Job: the floor of a wall-mounted braking resistor. Cooling air enters through it, two cables pass it, and it steadies the cover. A 12.5 mm probe must not get in.

Datum: the floor's underside, the centre line, and the front face of the chassis panel.

- Chassis: panel 170 wide, with 4 mm rivets at -65, 15 and 65, 12 up. Its side walls run back from the panel.
- Cover: inner faces at ±106 and 138.5 in front; its rear edge is 31 behind the panel's face. The space between chassis and cover sides must be shut to the probe.
- Terminal tray: two feet stand on the floor, riveted at ±60, 53 in front.
- Gland plate, fixed from below: M4 screws at ±56, 26.3 in front. Between them the cores of a 15 mm and a 7 mm cable spread upward.

Installers will tug on those cables. 2,000 a year.

Cables pull on this plate, so I make it of 2 mm galvanised DX51D and hold it at the back and further forward. A rear flange 163 wide and 20 high takes the three chassis rivets, and the tray's feet take two more. The gland screws lie between these two lines.

The front and both sides have lips 12 high, 0.5 inside the cover, which keep its thin edges in place. Two wings run back beside the chassis and close the side channels to a gap of 6.

Air enters through 23 slots of 10 x 30, about 69 cm² in all, which are too narrow for the probe. A window of 70 x 28 lets the cores spread. The gland plate's screws go into clinch nuts in 5.4 holes, so nobody has to reach inside with a spanner.

The plate is turret punched, folded and tumbled, as hands and cables pass its edges.

The model, in build123d:

```python
"""Bottom plate. Air inlet, with a window for the cables; its lips steady the cover.

y = 0 is the cover's outer front face; the front face of the chassis panel lies at y = 140."""

from build123d import *

THICK = 1.5
HEAVY = 2
SLOT_L, SLOT_W, SLOT_PITCH, ROW_PITCH = 30, 10, 33, 12.5
RIVET_HOLE = 4.2
PLAY = 0.5  # on each side, where the cover slides on; its screws draw the sheet in
WIDTH = 215
DEPTH = 171
COVER_Z = 37
ROW_SLOTS = 5
FIRST_ROW = 17
NOTCH_W = 173
PANEL_Y = 140
TRAY_Y = 77
LEG_W = 20
TOE_RIVET_X = 60
RAIL_D = 7.5
ENTRY_D = 17.3
FLOOR_LIP, FLOOR_LIP_START, FLOOR_ROWS = 12, 6, 5
FLOOR_FLANGE_W, FLOOR_FLANGE_H, RELIEF = 163, 20, 1.5
FLOOR_RIVETS, FLOOR_RIVET_Z = (-65, 15, 65), 49
WINDOW_W, WINDOW_D, CLINCH_HOLE = 70, 28, 5.4
GLAND_SCREW_X = 56
SIDES = (-1, 1)
FLOOR_X = WIDTH / 2 - THICK - PLAY
FLOOR_Y = THICK + PLAY
RAIL_Y = PANEL_Y - THICK - RAIL_D
GLAND_Y = RAIL_Y - ENTRY_D
TOE_RIVETS = [(s * TOE_RIVET_X, TRAY_Y + LEG_W / 2) for s in SIDES]
GLAND_SCREWS = [(s * GLAND_SCREW_X, GLAND_Y) for s in SIDES]


def slot_rows(rows):
    """Middles of the slots in a level panel; every second row is one slot shorter."""
    return [((i - (ROW_SLOTS - 1 - n % 2) / 2) * SLOT_PITCH, FIRST_ROW + n * ROW_PITCH)
            for n in range(rows) for i in range(ROW_SLOTS - n % 2)]


def folded(t, *points):
    """Section of a folded sheet from the corners of its middle line."""
    with BuildSketch() as section:
        with BuildLine():
            FilletPolyline(*points, radius=1.5 * t)
        trace(line_width=t)
    return section.sketch


def facing(y):
    """An upright plane that looks at the front."""
    return Plane.XZ.offset(-y)


m, edge = HEAVY / 2, FLOOR_X - 2 * HEAVY
with BuildPart() as plate:
    with BuildSketch(Plane.YZ):
        add(folded(HEAVY, (FLOOR_Y + m, FLOOR_LIP), (FLOOR_Y + m, m), (DEPTH, m)))
    extrude(amount=edge - RELIEF)
    with BuildSketch(facing(DEPTH)):
        add(folded(HEAVY, (0, m), (FLOOR_X - m, m), (FLOOR_X - m, FLOOR_LIP)))
    extrude(amount=DEPTH - FLOOR_Y - FLOOR_LIP_START)
    with BuildSketch():  # what is left shuts the channel beside the chassis
        with Locations((0, PANEL_Y - 2 * HEAVY - RELIEF), (edge - RELIEF, PANEL_Y)):
            Rectangle(NOTCH_W / 2, DEPTH, align=Align.MIN)
    extrude(amount=FLOOR_LIP, mode=Mode.SUBTRACT)
    with BuildSketch(Plane.YZ):
        add(folded(HEAVY, (GLAND_Y, m), (PANEL_Y - m, m), (PANEL_Y - m, FLOOR_FLANGE_H)))
    extrude(amount=FLOOR_FLANGE_W / 2)
    mirror(about=Plane.YZ)
    with BuildSketch():
        with Locations(slot_rows(FLOOR_ROWS)):
            Rectangle(SLOT_L, SLOT_W)
        with Locations(TOE_RIVETS):
            Circle(RIVET_HOLE / 2)
        with Locations(GLAND_SCREWS):
            Circle(CLINCH_HOLE / 2)
        with Locations((0, GLAND_Y)):
            Rectangle(WINDOW_W, WINDOW_D)
    extrude(amount=HEAVY, mode=Mode.SUBTRACT)
    with BuildSketch(facing(PANEL_Y)):
        with Locations([(x, FLOOR_RIVET_Z - COVER_Z) for x in FLOOR_RIVETS]):
            Circle(RIVET_HOLE / 2)
    extrude(amount=HEAVY, mode=Mode.SUBTRACT)

result = plate.part
```
